The upper and lower halves of a rover's frame are drawn together by four tie rods, each inside a hollow square post. The post alone would sit loosely round its rod. This part, one in each end of a post, keeps it central.

- Post: square tube, 16 × 16 mm inside, with inner corners of up to 1 mm radius.
- Tie rod: M5 threaded rod on the post's axis. It is pushed through after the part is in place, from either end.
- The post's end is clamped against a flat rail, so nothing may stand out of it.
- Side load between post and rod: 75 N.
- The part must stay in the post when the frame is opened.
- Outdoors, dry. Sixteen a year.

This is a small plate with one accurate hole. I laser-cut it from 5 mm aluminium 6061 and drill the hole afterwards, as the rod's fit depends on it.

The square is 15.8 mm, which leaves 0.1 mm a side for epoxy in the 16 mm tube. Its corners have a 1 mm radius to clear the tube's. Bonded flush with the end, it leaves the clamping to the post's wall and stays put when the rod comes out.

The hole is 5.1 mm for the M5 rod. A 0.3 mm lead-in on both faces lets the rod find its way from either end, and means the insert cannot be fitted the wrong way round. At 75 N the rod presses on the hole with 75 / (5 × 5) = 3 MPa, so soft aluminium will do.

The model, in build123d:

```python
"""Post insert."""

from build123d import *

SEAT_LEAD = 0.3
TUBE, TUBE_WALL = 20, 2
POST_INSERT_T, POST_PLAY = 5, 0.2  # an insert in each end centres a post on its tie rod
PLATE_T = 6
PIN_HOLE = 5.1
UP, DOWN = (0, 0, 1), (0, 0, -1)
BASE = (Align.CENTER, Align.CENTER, Align.MIN)


def at_z(points, z):
    return [(x, y, z) for x, y in points]


def lead_in(points, d, along=DOWN):
    with Locations(*[Plane(p, z_dir=along).location for p in points]):
        Cone(d / 2 + SEAT_LEAD, d / 2, SEAT_LEAD, align=BASE, mode=Mode.SUBTRACT)


def lead_ins(points, d, thickness=PLATE_T):
    """At both faces of a plate that serves on either side."""
    lead_in(at_z(points, thickness), d)
    lead_in(at_z(points, 0), d, UP)


def pierce(points, d):
    with Locations(*points):
        Circle(d / 2, mode=Mode.SUBTRACT)


side = TUBE - 2 * TUBE_WALL - POST_PLAY
with BuildPart() as insert:
    with BuildSketch():
        RectangleRounded(side, side, 1)
        pierce([(0, 0)], PIN_HOLE)
    extrude(amount=POST_INSERT_T)
    lead_ins([(0, 0)], PIN_HOLE, POST_INSERT_T)

result = insert.part
```
